Needed 1200 times a year: the rear end of a servo motor in a robot joint, which centres the shaft's floating rear bearing and carries a 4 Nm brake and the encoder holder behind it. Taking the motor barrel's rear face as zero and rearward as positive, the barrel has a 94 mm bore, a 107.6 mm outside diameter and four M3 threads on a 101 mm circle; the windings end at −4 mm and leave 65 mm free inside them, the rotor ends at −8.5 mm, and the 30 × 42 × 7 bearing lies from −6 to 1 mm with a wave spring behind it, 1 mm high when fitted. The 71 mm brake, with three M3 screws on a 64 mm circle, and the 86 mm holder, with four on 79 mm, both stand at 3.5 mm, and two cable tie plates need M3 threads on the 101 mm circle.

All that this end cap centres lies on one axis, so it is turned in 6061, with the bearing seat and both pilots turned true to each other.

A 2.5 mm step enters the barrel's 94 mm bore. The bearing seat reaches forward in a short boss inside the windings, so bearing and brake take less length. The 42 mm seat lets the outer ring slide, and its floor stands 1 mm behind the bearing, where the wave spring keeps it loaded as the shaft warms and grows.

The disc is 6 mm thick and stays 1.5 mm off the windings. That thickness gives the M3 threads for brake and holder two diameters of length, right through. The outer rim is 5 mm thick and stands 1.5 mm higher than the disc, which makes the 86 mm recess that centres the encoder holder. In the rim are four clearance holes to the barrel and two threads for the tie plates.

The model, in CadQuery:

```python
"""Large brake seat. Z runs rearward, and the barrel's rear face, the brief's zero, lies at z = 138."""

import cadquery as cq

FIT = 0.02
LEAD_IN = 0.4
CLEARANCE = {2: 2.4, 2.5: 2.9, 3: 3.4, 4: 4.5, 5: 5.5, 6: 6.6, 8: 9}
HOLDER_PILOT = 1.5
BARREL_RELIEF = 0.2
HOLDER_CHAMFER = 0.2

# the module's catalogue sizes
ball = (30, 42, 7)
stator_d = 94
barrel_d = 108
seat_screw = 3
brake_d = 71
brake_screw = 3
holder_d = 86
holder_screw = 3

# stations along z
stator_end = 134
rear_bearing_z, barrel_end, brake_z = stator_end - 2, stator_end + 4, stator_end + 7.5
seat_z, seat_end = barrel_end - 2.5, brake_z + HOLDER_PILOT

# pitch circles
seat_pcd = (stator_d + barrel_d) / 2
brake_pcd = brake_d - 7
holder_pcd = (brake_d + 1 + holder_d) / 2

seat, floor = ball[1] / 2, rear_bearing_z + ball[2] + 1
front = rear_bearing_z + 0.5
pilot_r = stator_d / 2 - FIT
rim_r = barrel_d / 2 - BARREL_RELIEF
holder_r = holder_d / 2

brake_seat_profile = [
    (seat - 3, floor),
    (seat, floor),
    (seat, front + LEAD_IN),
    (seat + LEAD_IN, front),
    (seat + 2.5, front),
    (seat + 2.5, seat_z),
    (pilot_r - LEAD_IN, seat_z),
    (pilot_r, seat_z + LEAD_IN),
    (pilot_r, barrel_end),
    (rim_r, barrel_end),
    (rim_r, seat_end),
    (holder_r + HOLDER_CHAMFER, seat_end),
    (holder_r, seat_end - HOLDER_CHAMFER),
    (holder_r, brake_z),
    (seat - 3, brake_z),
]

result = (
    cq.Workplane("XZ")
    .polyline(brake_seat_profile)
    .close()
    .revolve(360, (0, 0, 0), (0, 1, 0))
    .copyWorkplane(cq.Workplane("XY", origin=(0, 0, seat_end)))
    # clearance holes for the seat's screws
    .polarArray(seat_pcd / 2, 15, 360, 4)
    .hole(CLEARANCE[seat_screw])
    # tapped holes for the brake, the holder and the bracket's tongues
    .polarArray(brake_pcd / 2, 90, 360, 3)
    .hole(brake_screw)
    .polarArray(holder_pcd / 2, 61, 360, 4)
    .hole(holder_screw)
    .polarArray(seat_pcd / 2, 0, 360, 2)
    .hole(seat_screw)
)
```
